- End of a robot's forearm: holds the wrist between two cheeks and houses its two motors. 800 a year.
- Datum: wrist centre; x forward, y along the bend axis; mm.
- Forearm tube: end face at x −270, bore Ø56 × 4, six M5 screws and a Ø4 dowel on Ø72.
- Wrist: from y −28 to 31.5; bends ±135°, with a neck of 33.5 radius reaching 80 out.
- Bend reducer, from −y: Ø70 pilot, Ø56 body, eight M3 on Ø63. Pivot, from +y: Ø40 pilot, eight M3 on Ø57.
- Motors: 50 square, 70 long, crosswise, at x −195 (face at y −39) and −124.5 (face at y 39); each on a plate with M4 screws at ±12, ±32.
- Belts 6 wide, centred on y ±46; covers seat at y ±45.
- Leads and air tubes: from the forearm tube through a rubber grommet, Ø22 in a 15 mm wall.
- On top: connector outlet M16 × 1.5 at x −156; two M5 air outlets at x −204 and −193, y −20; Ø4 hole at x −120 for the gauge that sets the wrist's zero from its tool flange.
- Wrist drive peaks: 50 N m in roll, 44 in bend. IP67.

The fork is bearing block, motor housing and structure at once. A sand casting in A356 gives that shape in one light piece, with cores for the motor bay and the throat.

Each side is faced at y ±45 and pocketed 6 mm deep for its belt. Behind that floor, an 8 mm wall carries the motor plates. The cheeks thicken inward to y −29.5 and +33, which gives the M3 threads their depth and leaves 1.5 mm beside the wrist.

Bending decides the throat. At 135° the neck lies along a 45° line, so the metal behind the wrist is a wedge with 45° flanks, 36 mm from the bend axis. The neck clears it by 2.5 mm.

The reducer and pivot seats are bored in one set-up, so that they share an axis. At the back, a 3 mm spigot of 55.9 mm centres the fork in the tube, beside six M5 threads and the dowel hole.

The part in build123d (millimetres):

```python
"""Fork."""

import math
from collections import namedtuple
from functools import cache
from build123d import *

FOREARM_L = 740
DRAFT = 1.5  # degrees, on all sand castings
STOCK = 2  # on cast faces that are machined


def top(z, x=0, y=0):
    """A face that looks up; its own axes are x, y."""
    return Plane((x, y, z), (1, 0, 0), (0, 0, 1))


def near(y, x=0, z=0):
    """A face that looks to -y; its own axes are x, z."""
    return Plane((x, y, z), (1, 0, 0), (0, -1, 0))


def far(y, x=0, z=0):
    """A face that looks to +y; its own axes are x, -z."""
    return Plane((x, y, z), (1, 0, 0), (0, 1, 0))


def front(x, y=0, z=0):
    """A face that looks forward; its own axes are y, z."""
    return Plane((x, y, z), (0, 1, 0), (1, 0, 0))


def rear(x, y=0, z=0):
    """A face that looks back; its own axes are y, -z."""
    return Plane((x, y, z), (0, 1, 0), (-1, 0, 0))


def behind(plane, by=0):
    """The face that looks the other way, so far behind this one; its second axis is reversed."""
    return Plane(plane.origin - plane.z_dir * by, plane.x_dir, -plane.z_dir)


def flipped(spots):
    return [(u, -v) for u, v in spots]


def polar(d, angles, centre=(0, 0)):
    """Spots on a circle: at the given angles, or so many evenly spaced."""
    angles = [360 * k / angles for k in range(angles)] if isinstance(angles, int) else angles
    return [(centre[0] + d / 2 * math.cos(math.radians(a)), centre[1] + d / 2 * math.sin(math.radians(a))) for a in angles]


def grid(us, vs):
    return [(u, v) for u in us for v in vs]


def corners(*points):
    """An outline from its corners (u, v, radius), anticlockwise: a list of arcs (u, v, radius), hollow ones negative."""
    arcs = []
    for before, (u, v, r), after in zip(points[-1:] + points[:-1], points, points[1:] + points[:1]):
        a, b = (Vector(p[0] - u, p[1] - v).normalized() for p in (before, after))
        centre = Vector(u, v) + (a + b).normalized() * (r / math.sin(math.acos(a.dot(b)) / 2))
        arcs.append((centre.X, centre.Y, math.copysign(r, b.cross(a).Z)))
    return arcs


def oblong(u0, v0, u1, v1, r):
    return corners((u0, v0, r), (u1, v0, r), (u1, v1, r), (u0, v1, r))


def tangents(arcs, inset=0):
    """The straight from each arc of an outline to the next, as its two ends."""
    runs = []
    for (u0, v0, r0), (u1, v1, r1) in zip(arcs, arcs[1:] + arcs[:1]):
        way = math.atan2(v1 - v0, u1 - u0) - math.acos((r0 - r1) / math.hypot(u1 - u0, v1 - v0))
        runs.append([(u + (r - inset) * math.cos(way), v + (r - inset) * math.sin(way)) for u, v, r in ((u0, v0, r0), (u1, v1, r1))])
    return runs


def outline(plane, arcs, inset=0):
    """The sketch of an outline of arcs and their tangents."""
    runs, edges = tangents(arcs, inset), []
    for (start, end), (after, _) in zip(runs, runs[1:] + runs[:1]):
        edges += [Edge.make_line(start, end), Edge.make_tangent_arc(end, Vector(end) - Vector(start), after)]
    return plane * Face(Wire(edges))


def polygon(plane, *points):
    return plane * Face(Wire.make_polygon(points))


def spin(profile, plane=Plane.XY, mode=Mode.ADD):
    """A profile of (diameter, height) points, revolved about the plane's normal."""
    section = polygon(Plane(plane.origin, plane.x_dir, -plane.y_dir), *[(d / 2, z) for d, z in profile])
    return revolve(section, Axis(plane.origin, plane.z_dir), mode=mode)


@cache
def drawn(arcs, height, edge, draft):
    with BuildPart() as part:
        extrude(outline(Plane.XY, list(arcs)), height, taper=draft)
        if edge:
            fillet(part.faces().sort_by(Axis.Z)[-1].edges(), edge)
    return part.part


def boss(plane, arcs, height, edge=0, draft=DRAFT, mode=Mode.ADD):
    """An outline raised from a plane with draft, its top edge rounded."""
    return add(plane * drawn(tuple(arcs), height, edge, draft), mode=mode)


def mirrored(arcs):
    """The same outline as seen from behind."""
    return [(u, -v, r) for u, v, r in arcs[::-1]]


def slab(arcs, y0, y1, edges=(0, 0), parting=0, mode=Mode.ADD):
    """A side outline (x, z), drawn both ways from the parting to y0 and y1."""
    boss(near(parting), arcs, parting - y0, edges[0], mode=mode)
    boss(far(parting), mirrored(arcs), y1 - parting, edges[1], mode=mode)


def creases(part, wanted):
    """The sharp edges of a solid for which wanted(middle, normal, normal) holds, either way round."""
    beside = {}
    for face in part.faces():
        for edge in face.edges():
            beside.setdefault(edge, []).append(face)
    sharp = [(edge, *(face.normal_at(edge @ 0.5) for face in faces)) for edge, faces in beside.items() if len(faces) == 2]
    return [edge for edge, a, b in sharp if a.dot(b) < 0.985 and (wanted(edge @ 0.5, a, b) or wanted(edge @ 0.5, b, a))]


PITCH = {3: 0.5, 4: 0.7, 5: 0.8, 6: 1, 8: 1.25, 10: 1.5, 12: 1.75}  # ISO 261 coarse
LEAD_IN, POINT = 0.6, 140  # chamfer at the mouth of a fit; angle of the drills
WIDE_FIT = 0.1
Holes = namedtuple("Holes", "plane spots d depth kind blind head pitch", defaults=("drill", False, None, None))
Seat = namedtuple("Seat", "plane d depth raw fit above", defaults=(0, False, 0))
Groove = namedtuple("Groove", "plane inner outer depth")
Track = namedtuple("Track", "plane arcs width depth")  # a groove along an outline
Pocket = namedtuple("Pocket", "plane arcs depth above r", defaults=(0, 0))  # r: the radius between wall and floor
Facing = namedtuple("Facing", "plane u0 v0 u1 v1 above", defaults=(STOCK + 3,))


def taps(plane, spots, d, depth, blind=True, head=None, pitch=None):
    return Holes(plane, spots, d, depth, "tap", blind, head, pitch or PITCH[d])


def reams(plane, spots, d, depth, blind=True):
    return Holes(plane, spots, d, depth, "ream", blind)


def gauge_hole(plane):
    """One of the two holes of an axis that a pin gauge enters only at its zero."""
    return Holes(plane, [(0, 0)], 4, 6, "gauge", True)


def pilot(holes):
    """Diameter of the drill that goes first, and the depth of its shoulder."""
    if holes.kind == "tap":
        return round(holes.d - holes.pitch + 0.001, 1), holes.depth + 3 * holes.pitch * holes.blind
    if holes.kind in ("ream", "gauge"):
        return round(holes.d - 0.2, 1), holes.depth + holes.blind * (holes.kind == "ream")
    return holes.d, holes.depth


def cut(*features):
    """Cuts machined features into the part that is being built."""
    for f in features:
        if isinstance(f, Holes):
            d, deep = pilot(f)
            mouth = [(0, f.head[1]), f.head, (f.head[0], 0)] if f.head else [(0, 0)]
            foot = [(d, -f.depth)] * (d < f.d and f.blind) + [(d, -deep)] * (deep > f.depth) + [(0, -deep - f.blind * d / 2 / math.tan(math.radians(POINT / 2)))]
            bit = spin(mouth + [(f.d, 0), (f.d, -f.depth)] + foot, mode=Mode.PRIVATE)
            with Locations(f.plane), Locations(*f.spots):
                add(bit, mode=Mode.SUBTRACT)
        elif isinstance(f, Seat):
            mouth = [(0, 0), (f.d + 2 * LEAD_IN, 0), (f.d, -LEAD_IN)] if f.fit else [(0, f.above), (f.d, f.above)]
            spin(mouth + [(f.d, -f.depth), (0, -f.depth)], f.plane, Mode.SUBTRACT)
        elif isinstance(f, Groove):
            spin([(f.inner, 0), (f.outer, 0), (f.outer, -f.depth), (f.inner, -f.depth)], f.plane, Mode.SUBTRACT)
        elif isinstance(f, Track):
            extrude(outline(f.plane, f.arcs, -f.width / 2) - outline(f.plane, f.arcs, f.width / 2), f.depth, dir=-f.plane.z_dir, mode=Mode.SUBTRACT)
        elif isinstance(f, Pocket) and f.r:
            boss(behind(f.plane.offset(f.above)), mirrored(f.arcs), f.depth + f.above, f.r, 0, Mode.SUBTRACT)
        elif isinstance(f, Pocket):
            extrude(outline(f.plane.offset(-f.depth), f.arcs), f.depth + f.above, dir=f.plane.z_dir, mode=Mode.SUBTRACT)
        else:
            extrude(polygon(f.plane, (f.u0, f.v0), (f.u1, f.v0), (f.u1, f.v1), (f.u0, f.v1)), f.above, dir=f.plane.z_dir, mode=Mode.SUBTRACT)


def plate(plane, arcs, thickness, mode=Mode.ADD):
    return extrude(outline(plane, arcs), thickness, dir=plane.z_dir, mode=mode)


DOWEL_D = 4
DOWEL_TIGHT = DOWEL_D - 0.02
USER_D = 6
AIR_D = 4
Bush = namedtuple("Bush", "hole wall barb ways")
TUBE_X = 277
TUBE_L = 193
FORK_PILOT = 56
FORK_SPOTS = polar(72, 6)
FORK_DOWEL = polar(72, [90])
FORK_X = TUBE_X + TUBE_L - FOREARM_L
FORK_Y = 45
FORK_GAP = 35
BELT_FLOOR_Y = 39
FORK_NOSE_R = 40
FORK_SIDE = [(0, 0, FORK_NOSE_R), *corners((0, FORK_NOSE_R, 5), (-95, 48, 300), (-208, 48, 90), (-255, 27, 12), (-255, -27, 12), (-208, -48, 90), (-95, -48, 300),
                                           (0, -FORK_NOSE_R, 5))[1:-1]]
FORK_THROAT = corners((-51, 0, 16), (-111, -60, 5), (60, -60, 5), (60, 60, 5), (-111, 60, 5))
FORK_SCREWS = [*grid([-28], (-33, 33)), *grid([-113], (-43.5, 43.5)), *grid([-245], (-18, 18))]
BELT_PITCH = 3
BELT_5 = (32, 30, 161)
BELT_6 = (36, 30, 116)


def centres(belt):
    """The distance between the pulleys at which the belt is taut."""
    r1, r2 = (n * BELT_PITCH / (2 * math.pi) for n in belt[:2])
    free = belt[2] * BELT_PITCH - math.pi * (r1 + r2)
    return (free + math.sqrt(free ** 2 - 8 * (r1 - r2) ** 2)) / 4


def belt_room(nose_r):
    return [(0, 0, nose_r), *corners((0, nose_r, 5), (-42, 20, 12), (-82, 20, 7), (-98, 37, 8), (-218, 37, 8), (-237, 24, 8), (-237, -24, 8), (-218, -37, 8),
                                     (-98, -37, 8), (-82, -20, 7), (-42, -20, 12), (0, -nose_r, 5))[1:-1]]


MOTOR_5_FACE, MOTOR_6_FACE = near(-BELT_FLOOR_Y, -centres(BELT_5)), far(BELT_FLOOR_Y, -centres(BELT_6))
PLATE_SPOTS, PIVOT_SPOTS, PIVOT_FLANGE_D, SLEEVE_PILOT = grid((-12, 12), (-32, 32)), polar(57, 8), 64, 40
RING_D = 70
RING_SUNK = 4
UNIT_D = 56
UNIT_SPOTS = polar(63, 8)
CHEEK_Y = (-29.5, 33)
FORK_BUSH = Bush(22, 15, 0.5, [(0, 0, USER_D), *[(*spot, AIR_D) for spot in polar(13, 6)]])  # it seals and grips the leads that enter the fork
USER_FACE, AIR_PORTS, PORT_ROOF_Z = top(48, -156), grid((-204, -193), [-20]), 37  # the roof is thick under the outlets
FORK = dict(
    back=Facing(rear(FORK_X - 3), -52, -52, 52, 52, 6), tube=taps(rear(FORK_X), FORK_SPOTS, 5, 11), dowel=reams(rear(FORK_X), flipped(FORK_DOWEL), DOWEL_TIGHT, 7),
    bush=Holes(rear(FORK_X - 3), [(0, 0)], FORK_BUSH.hole, FORK_BUSH.wall),
    zero=gauge_hole(top(52, -120)),  # its gauge also takes the flange's pilot and pin hole, for axes 5 and 6
    user=Pocket(USER_FACE, oblong(-22, -22, 22, 22, 6), 0, 4), user_seat=Seat(USER_FACE, 24, 4), user_thread=taps(USER_FACE.offset(-4), [(0, 0)], 16, 7, False, pitch=1.5),
    user_screws=taps(USER_FACE, grid((-16, 16), (-16, 16)), 3, 6), air=taps(top(47), AIR_PORTS, 5, 47 - PORT_ROOF_Z, False, (8, 5)))
FORK_SIDES = [dict(
    face=Facing(side(way * FORK_Y), FORK_X - 4, -52, FORK_NOSE_R + 4, 52, 7), room=Pocket(side(way * FORK_Y), belt_room(d / 2 + 1), FORK_Y - BELT_FLOOR_Y),
    plate=taps(motor, PLATE_SPOTS, 4, 9, False), cover=taps(side(way * FORK_Y), FORK_SCREWS, 3, 7))
    for side, way, d, motor in ((near, -1, RING_D, MOTOR_5_FACE), (far, 1, PIVOT_FLANGE_D, MOTOR_6_FACE))]
FORK_SIDES[0].update(bore=Seat(near(-BELT_FLOOR_Y), RING_D, RING_SUNK, 0, True), way=Seat(near(RING_SUNK - BELT_FLOOR_Y), UNIT_D + 1, 7),
                     unit=taps(near(RING_SUNK - BELT_FLOOR_Y), UNIT_SPOTS, 3, 6, False))
FORK_SIDES[1].update(bore=Seat(far(BELT_FLOOR_Y), SLEEVE_PILOT, 7, 0, True), unit=taps(far(BELT_FLOOR_Y), PIVOT_SPOTS, 3, 6.5, False))


def spigot(face, d, height, reach):
    """Leaves a pilot standing on a machined face."""
    spin([(d, 0), (2 * reach, 0), (2 * reach, height + 5), (d - 2 * LEAD_IN, height + 5), (d - 2 * LEAD_IN, height), (d, height - LEAD_IN)], face, Mode.SUBTRACT)


@cache
def fork_body():
    with BuildPart() as fork:
        slab([(0, 0, FORK_NOSE_R + 2), *[(u, v, r + 3) for u, v, r in FORK_SIDE[1:]]], -FORK_Y - STOCK, FORK_Y + STOCK, (4, 4))
        spin([(0, -7), (100, -3 - STOCK), (100, 40), (90, 85), (0, 85)], front(FORK_X))
        plate(near(FORK_GAP), FORK_THROAT, 2 * FORK_GAP, Mode.SUBTRACT)
        spin([(0, 0), (RING_D + 9, 0), (RING_D + 2, FORK_GAP + CHEEK_Y[0]), (0, FORK_GAP + CHEEK_Y[0])], far(-FORK_GAP))  # the cheeks are thick for their threads
        spin([(0, 0), (PIVOT_FLANGE_D + 6, 0), (PIVOT_FLANGE_D + 2, FORK_GAP - CHEEK_Y[1]), (0, FORK_GAP - CHEEK_Y[1])], near(FORK_GAP))
    return fork.part


@cache
def fork_room():
    # the bay of motors 5 and 6
    with BuildPart() as room:
        plate(near(31), corners((-258, -30, 8), (-215, -42, 30), (-94, -42, 12), (-94, 42, 12), (-215, 42, 30), (-258, 30, 8)), 62)
        fillet(creases(room.part, lambda at, a, b: abs(a.Y) > 0.9), 4)
        plate(near(40), oblong(-213, PORT_ROOF_Z, -133, 60, 4), 80, Mode.SUBTRACT)
        plate(near(52), oblong(-234, -27, -97, 27, 6), 104)
    return room.part


with BuildPart() as fork:
    add(fork_body())
    add(fork_room(), mode=Mode.SUBTRACT)
    spigot(rear(FORK_X), FORK_PILOT - WIDE_FIT, 3, 60)
    cut(*FORK.values(), *[f for side in FORK_SIDES for f in side.values()])

result = fork.part
```
